- Quantity: 400 a year; one on each side of an underwater vehicle.
- Job: holds a lamp of about 0.1 kg on the vehicle's side plate. Staff must be able to take the lamp out and turn it in its seat.
- Datum: the lamp's axis, which runs fore and aft.
- Lamp: a plain neck 30 mm in diameter and 23 mm long, behind a 34 mm head.
- Side plate: 10 mm of plastic, its inner face 20 mm outboard of the axis. Two 3.4 mm holes lie 8 above and 8 below the axis. M3 x 16 screws come in from outside, on 0.5 mm washers.
- Below: a deck, 29 mm under the axis.
- Salt water, and knocks against piles.

A split clamp grips the neck and lets go with one screw. The ring is 37 mm outside and bored 30.1 mm, and its 10 mm width fits on the 23 mm neck. A 2.5 mm slit runs down between two lugs, where an M3 screw 21 mm below the axis pulls them together. The lugs end at 25 mm, clear of the deck.

The foot reaches the side plate and is 26 mm high. Its two threaded holes break through into the clamp's bore, so they are easy to tap and rinse. About 7 mm of thread is left there. The screws use 5.5 mm of it and stop short of the lamp.

The whole shape is one flat profile, milled from 6061 and anodised. It is symmetrical through its thickness, so the same piece turned over fits the other side.

The part in OpenSCAD (millimetres):

```openscad
// Lamp bracket.

$fn = 96;
eps = 0.01;

FRAME_X = 159;  // inner face of a side plate
CLEAR_3 = 3.4;
LAMP_X = 139;
LAMP_NECK = 30;
BRACKET_T = 10;
BRACKET_D = 37;
BRACKET_PITCH = 16;
BRACKET_SLIT = 2.5;
BRACKET_LUG = 25;
PINCH_Z = 21;
PINCH_HALF = 8;
BRACKET_FILLET = 3;

// A flat-bottomed hole down from the origin.
module bore(d, depth) {
    translate([0, 0, -depth])
        cylinder(d = d, h = depth + eps);
}

BRACKET_FOOT = FRAME_X - LAMP_X;
BRACKET_BORE = LAMP_NECK + 0.1;

// Seen along the lamp: the foot at +X, the slit lugs at -Y.
module lamp_bracket_face() {
    difference() {
        offset(r = -BRACKET_FILLET) offset(delta = BRACKET_FILLET) {
            circle(d = BRACKET_D);
            translate([0, -(BRACKET_PITCH + 10) / 2])
                square([BRACKET_FOOT, BRACKET_PITCH + 10]);
            translate([-PINCH_HALF, -BRACKET_LUG])
                square([2 * PINCH_HALF, BRACKET_LUG]);
        }
        circle(d = BRACKET_BORE);
        translate([-BRACKET_SLIT / 2, -BRACKET_D])
            square([BRACKET_SLIT, BRACKET_D]);
    }
}

module bracket() {
    difference() {
        linear_extrude(BRACKET_T, center = true)
            lamp_bracket_face();
        for (s = [-1, 1])
            translate([BRACKET_FOOT, s * BRACKET_PITCH / 2, 0])
                rotate([0, 90, 0])
                    bore(3, 11);
        translate([-PINCH_HALF, -PINCH_Z, 0])
            rotate([0, -90, 0]) {
                bore(CLEAR_3, PINCH_HALF);
                bore(3, 2 * PINCH_HALF + eps);
            }
    }
}

bracket();
```
